An air cylinder lifts and lowers the ejector of a die bonder from one side. The yoke ties the cylinder's rod to the ejector's stem, and also limits the stroke of the needle rod that runs through it. The datum is the needle's axis at the underside of the stem.

- Stem: a flange of 42 mm diameter sits on the yoke, with three 3.4 mm holes evenly spaced on a 34 mm circle, one of them directly opposite the cylinder.
- Below the yoke follows a motor cup, also 42 mm in diameter, with M3 threads on the same circle.
- Cylinder rod: its end face is level with the datum, 42 mm from the axis, with an M4 thread 9 mm deep. It pushes with up to 100 N.
- Needle rod: 6 mm diameter, with a collar 12 mm in diameter and 3 mm thick. It must move 3 mm and no further. The stem's underside is its upper stop.
- A spring of 8.5 mm outside and 7.3 mm inside diameter presses on the yoke from below.
- 300 a year.

The collar sets the thickness. A pocket of 13 mm diameter takes it from above, 6 mm deep: 3 mm for the collar and 3 mm for its stroke. The floor below is 2 mm thick and stops the needle on its way down. Together that makes a plate of 8 mm.

A 6.6 mm hole through the floor lets the needle rod pass without touching. It is smaller than the spring's inside, so the spring bears on its rim all round.

The plate is 44 mm wide under the stem's flange and narrows to 27 mm at the cylinder's rod. Strength is no concern. At the flange's edge, 21 mm from the rod, the cylinder gives 100 x 21 / (40 x 8² / 6) = 5 N/mm².

Three 3.4 mm holes let the M3 screws clamp stem, yoke and cup in one stack. One M4 screw from below holds the cylinder's rod. The yoke is milled from 6061, which keeps the moving ejector light.

The part in OpenSCAD (millimetres):

```openscad
// Ejector yoke. Its top, at the stem's underside, is z = -35.5; z = 0 is the upper end of the cylinder's body.

$fn = 96;
eps = 0.01;

// Clearance holes
CLEARANCE_M3 = 3.4;
CLEARANCE_M4 = 4.5;
CLEARANCE_M6 = 6.6;

CYLINDER_L = 32;
CYLINDER_NOSE = 3.5;
NEEDLE_LIFT = 3;
EJECTOR_LIFT_X = 42;
YOKE_Z = [-CYLINDER_L - CYLINDER_NOSE - 8, -CYLINDER_L - CYLINDER_NOSE];
YOKE_SCREW_CIRCLE = 34;
YOKE_SCREW_ANGLES = [60, 180, 300];
NEEDLE_COLLAR = [6, 12, 3]; // bore, outer diameter, height
NEEDLE_COLLAR_Z = YOKE_Z[1] - NEEDLE_LIFT - NEEDLE_COLLAR[2];

// [x, y, corner radius]
half = [[-22, 22, 16], [16, 22, 20], [EJECTOR_LIFT_X + 10, 10, 6]];

function xy(p) = [p[0], p[1]];
function unit(v) = v / norm(v);

// Centre of the arc that rounds corner p between its neighbours
function arc_centre(p, before, after) =
    let (a = unit(xy(before) - xy(p)), b = unit(xy(after) - xy(p)))
    xy(p) + (a + b) * p[2] / abs(cross(a, b));

// A convex outline through [x, y, corner radius]
module outline(points) {
    n = len(points);
    hull()
        for (i = [0 : n - 1])
            translate(arc_centre(points[i], points[(i + n - 1) % n], points[(i + 1) % n]))
                circle(r = points[i][2]);
}

// A hole from z = lo up through the top of the yoke
module bore(d, lo = YOKE_Z[0] - eps) {
    translate([0, 0, lo])
        cylinder(d = d, h = YOKE_Z[1] + eps - lo);
}

module yoke() {
    difference() {
        translate([0, 0, YOKE_Z[0]])
            linear_extrude(YOKE_Z[1] - YOKE_Z[0])
                outline(concat(half, [for (i = [2 : -1 : 0]) [half[i][0], -half[i][1], half[i][2]]]));

        bore(CLEARANCE_M6);
        bore(NEEDLE_COLLAR[1] + 1, NEEDLE_COLLAR_Z);

        // Yoke screws
        for (angle = YOKE_SCREW_ANGLES)
            rotate([0, 0, angle])
                translate([YOKE_SCREW_CIRCLE / 2, 0, 0])
                    bore(CLEARANCE_M3);

        // Yoke rod screw
        translate([EJECTOR_LIFT_X, 0, 0])
            bore(CLEARANCE_M4);
    }
}

yoke();
```
